Background: a toothed-belt idler hangs under a 6 mm plate on an M4 screw and can be shifted along a slot to tension the belt. This part sets its distance from the plate.

Requirements:
- From the plate's underside to the bearing's face: 2.5 mm.
- Slot in the plate: 4.5 mm wide; the part must bridge it and slide along it.
- Bearing 624: bore 4 mm, inner ring 6.9 mm outside, outer ring 13 mm. Only the inner ring may be touched.
- The pulley turns with the outer ring. Its 13 mm bore runs on past the bearing and ends 1 mm below the plate.
- The belt pulls the idler sideways with up to about 120 N.
- Damp air with alkaline traces; 100 a year.

Two neighbours pull in opposite directions. The slot wants a wide face and the bearing a narrow one, so the spacer is a disc with a nose.

The disc is 12 mm across and rests 3.75 mm on each side of the 4.5 mm slot. It is 1.5 mm thick, so it dips 0.5 mm into the pulley's bore. At 12 mm it still clears that bore by 0.5 mm all round.

The nose is 6.5 mm across, inside the inner ring's 6.9 mm, and stands 1 mm beyond the disc. That 1 mm is the gap to the turning outer ring. Together they make the 2.5 mm.

The bore is 4.1 mm for the M4 screw. The part is turned from 303 stainless, which cuts cleanly and needs no coating on its seats. Nose and bore come from one chucking, and the disc's face is then cut to length.

CAD program (build123d, mm):

```python
"""Idler spacer, drawn upside down: z = 0 is the disc's face on the plate's underside, and z points down to the bearing."""

from typing import NamedTuple
from build123d import *

ROD_Z = 40
BAR_H = 22
PLATE_Z = ROD_Z + BAR_H / 2
LEAD = 0.4  # lead-in of seats
BELT_Z = 43.5
BEARING_BORE = 4
BEARING_W = 5
SPACER_D, SPACER_NOSE_D, SPACER_DISC = 12, 6.5, 1.5
SPACER_L = PLATE_Z - BELT_Z - BEARING_W
DRILL_POINT = 0.3
Z = Vector(0, 0, 1)
UP = (Align.CENTER, Align.CENTER, Align.MIN)
DOWN = (Align.CENTER, Align.CENTER, Align.MAX)


class Bore(NamedTuple):
    at: tuple
    along: Vector
    d: float
    depth: float
    through: bool = True
    tap: int = 0
    tap_depth: float = 0
    ream: bool = False
    sink: tuple = ()  # diameter and depth of a counterbore


def seat(hole, lift=0):
    """The mouth of a hole, with z pointing out of it."""
    return Location(Plane(Vector(hole.at) - hole.along * lift, z_dir=-hole.along))


def drill(holes):
    """Cuts holes into the part that is being built."""
    for hole in holes:
        with Locations(seat(hole)):
            Cylinder(hole.d / 2, hole.depth, align=DOWN, mode=Mode.SUBTRACT)
            if hole.tap:
                Cylinder(hole.tap / 2, hole.tap_depth, align=DOWN, mode=Mode.SUBTRACT)
            if hole.sink:
                Cylinder(hole.sink[0] / 2, hole.sink[1], align=DOWN, mode=Mode.SUBTRACT)
            if hole.ream:
                Cone(hole.d / 2, hole.d / 2 + LEAD, LEAD, align=DOWN, mode=Mode.SUBTRACT)
            if not hole.through:
                with Locations((0, 0, -hole.depth)):
                    Cone(0, hole.d / 2, DRILL_POINT * hole.d, align=DOWN, mode=Mode.SUBTRACT)


SPACER_HOLE = Bore((0, 0, SPACER_L), -Z, BEARING_BORE + 0.1, SPACER_L)

with BuildPart() as spacer:
    Cylinder(SPACER_D / 2, SPACER_DISC, align=UP)
    Cylinder(SPACER_NOSE_D / 2, SPACER_L, align=UP)
    drill([SPACER_HOLE])

result = spacer.part
```
